- Inner wall of a small delivery vehicle's closed left side. It keeps parcels in, and keeps the tube frame that it is welded to from racking.
- Measures from the vehicle's middle (x) and the road (z).
- The frame is aluminium. Its arch, 30 mm wide, has its outer edge 60 mm inside the body's contour: top at z 1,395, ends near x ±1,150.
- Its bottom rail has its lower edge at z 540 between x ±432, and at z 644 beyond x ±566, with a slope between.
- Bulkheads meet the wall at x ±985. Beyond them lie electronics bays, whose cables must reach sensors on the outside, about 720 to 1,120 high. A sensor arm is welded to the inner face at x 1,125, z 689. The body's cross tubes end there too, but none between x 985 and 1,121.
- Load: 1 kN lengthwise at roof height in a hard stop, and parcels leaning on it in bends.
- 120 a year.

Diagonal tubes would stop the racking, but a wall would still be needed between them. One sheet does both. As a shear panel about 2 m long and 2 mm thick it sees well under 1 MPa from the 1 kN, so handling and parcels set the thickness. The alloy is 5052, which welds well to the frame's tubes.

The sheet is cut flat by laser, in one piece about 2.3 m long and 0.85 m high. Its upper edge follows the arch 64 mm inside the contour. That leaves 4 mm of bare tube outside it as a ledge for the weld. The lower edge follows the rail down between the wheels.

A window at each end, from x 995 to 1,110 and from z 706 to 1,185, opens the electronics bay to the pillar for the sensors' leads. It begins 10 mm beyond the bulkhead's face, so the lockers stay closed. Its corners are rounded, by 15 mm or more, against cracks.

The part in CadQuery (millimetres):

```python
"""Left side plate."""

from math import cos, radians, sin, tan
import cadquery as cq

STEP_X = (432, 566)  # the bottom rail, and the sheet's lower edge with it, climbs between these
ROOF_Z, ROOF_R, ROOF_ANGLE, CORNER_R, END_LEAN = 1455, 7500, 6.7, 370, 1.5


def flank(y):
    """Workplane at y, drawn in x and z. Its normal is -y."""
    return cq.Workplane("XZ", origin=(0, y, 0))


def polar(r, angle, centre=(0, 0)):
    return centre[0] + r * cos(radians(angle)), centre[1] + r * sin(radians(angle))


ROOF_CENTRE = (0, ROOF_Z - ROOF_R)
CORNER_CENTRE = polar(ROOF_R - CORNER_R, 90 - ROOF_ANGLE, ROOF_CENTRE)


def end_x(z, inset=0):
    """x of the leaning end at height z."""
    x, top = polar(CORNER_R - inset, END_LEAN, CORNER_CENTRE)
    return x + (top - z) * tan(radians(END_LEAN))


def contour(plane, inset, foot):
    """The upper body's side contour, drawn in x and z, from the front foot over the roof to the rear one."""
    a, b, c = (polar(CORNER_R - inset, angle, CORNER_CENTRE) for angle in (END_LEAN, 45, 90 - ROOF_ANGLE))
    start, rear = (end_x(foot, inset), foot), lambda p: (-p[0], p[1])
    return (
        plane.moveTo(*start)
        .lineTo(*a)
        .threePointArc(b, c)
        .threePointArc((0, ROOF_Z - inset), rear(c))
        .threePointArc(rear(b), rear(a))
        .lineTo(*rear(start))
        .close()
    )


RAIL_Z = 510
RAIL_TOP = RAIL_Z + 30
DECK_Z = 659
SHEET = 2
FLOOR_Z = RAIL_TOP + 15
ARCH_INSET = 75

upper = contour(flank(SHEET / 2), ARCH_INSET - 11, DECK_Z - 15).extrude(SHEET)
lower = (
    flank(SHEET / 2)
    .polyline([
        (STEP_X[0], FLOOR_Z - 15),
        (STEP_X[1], DECK_Z - 15),
        (-STEP_X[1], DECK_Z - 15),
        (-STEP_X[0], FLOOR_Z - 15),
    ])
    .close()
    .extrude(SHEET)
)
window = (
    flank(SHEET)
    .polyline([(995, 706), (1110, 706), (1100, 1090), (1050, 1185), (995, 1185)])
    .close()
    .extrude(2 * SHEET)
    .edges("|Y and (<Z or >Z)")
    .fillet(15)
    .edges(cq.selectors.NearestToPointSelector((1100, 0, 1090)))
    .fillet(60)
)

result = upper.union(lower).cut(window).cut(window.mirror("YZ"))
```
